- The pin links a switch's crank to the rod that guides its toggle spring. Datum: the crank's front face.
- Crank: steel, 5 mm thick, with a 6.1 mm hole. The pin stays in it for good.
- Rod: 2 mm thick, with a 6.0 mm hole. Its rear face runs 6 mm in front of the crank, and it turns about 95° on the pin at each throw.
- A bought E-clip, 0.7 mm thick, for a groove 4 mm in diameter, keeps the rod on from the front.
- Load: through the rod, the spring pushes sideways on the pin with up to 220 N, 7 mm in front of the crank.
- Dry cabinet at up to 40 °C, no upkeep.
- One per switch, 3,000 a year.

The pin carries the rod on one side of the crank only, so the spring's 220 N bends it. At the crank's face the 6 mm tail sees 220 × 7/21.2 ≈ 73 MPa, which is modest for steel.

It is turned from C10C, a soft steel that can be riveted over without cracking. The tail fills the crank's hole and is set behind it to a head 9 mm across and 2 mm high, so no nut can work loose as the switch snaps.

A collar, 6 mm long and 9 mm across, holds the rod at its level. It has a 1.45 mm ring to seat on round the crank's hole, and offers the rod a similar one.

The journal is 5.8 mm, which gives the rod 0.2 mm of play to turn. It is 2.2 mm long, so the clip leaves the 2 mm rod 0.2 mm of end play. The clip's groove is 0.75 mm wide, with 1.55 mm of pin in front to hold the clip. The front edge is chamfered to let the rod on.

The part in CadQuery (millimetres):

```python
"""Toggle pin, drawn as riveted into the crank. Z runs forward from the plate that the switch stands on; the crank's front face, the datum, is at Z = 17."""

import cadquery as cq

RIVET_TAIL, SET_HEAD = 6, (9, 2)  # the tail's diameter; the riveted head's diameter and height
CRANK_Z = (12, 17)
TOGGLE_PIN_D = 5.8
ROD_Z = 23
TOGGLE_COLLAR, TOGGLE_TOP, GROOVE_D, GROOVE_Z = 9, 27.5, 4, (25.2, 25.95)

result = (
    cq.Workplane("XY", origin=(0, 0, CRANK_Z[0] - SET_HEAD[1]))
    .circle(SET_HEAD[0] / 2)
    .extrude(SET_HEAD[1])
    .faces("<Z")
    .edges()
    .fillet(1)
    .faces(">Z")
    .workplane()
    .circle(RIVET_TAIL / 2)
    .extrude(CRANK_Z[1] - CRANK_Z[0])
    .faces(">Z")
    .workplane()
    .circle(TOGGLE_COLLAR / 2)
    .extrude(ROD_Z - CRANK_Z[1])
    .faces(">Z")
    .workplane()
    .circle(TOGGLE_PIN_D / 2)
    .extrude(GROOVE_Z[0] - ROD_Z)
    .faces(">Z")
    .workplane()
    .circle(GROOVE_D / 2)
    .extrude(GROOVE_Z[1] - GROOVE_Z[0])
    .faces(">Z")
    .workplane()
    .circle(TOGGLE_PIN_D / 2)
    .extrude(TOGGLE_TOP - GROOVE_Z[1])
    .faces(">Z")
    .edges()
    .chamfer(0.3)
)
```
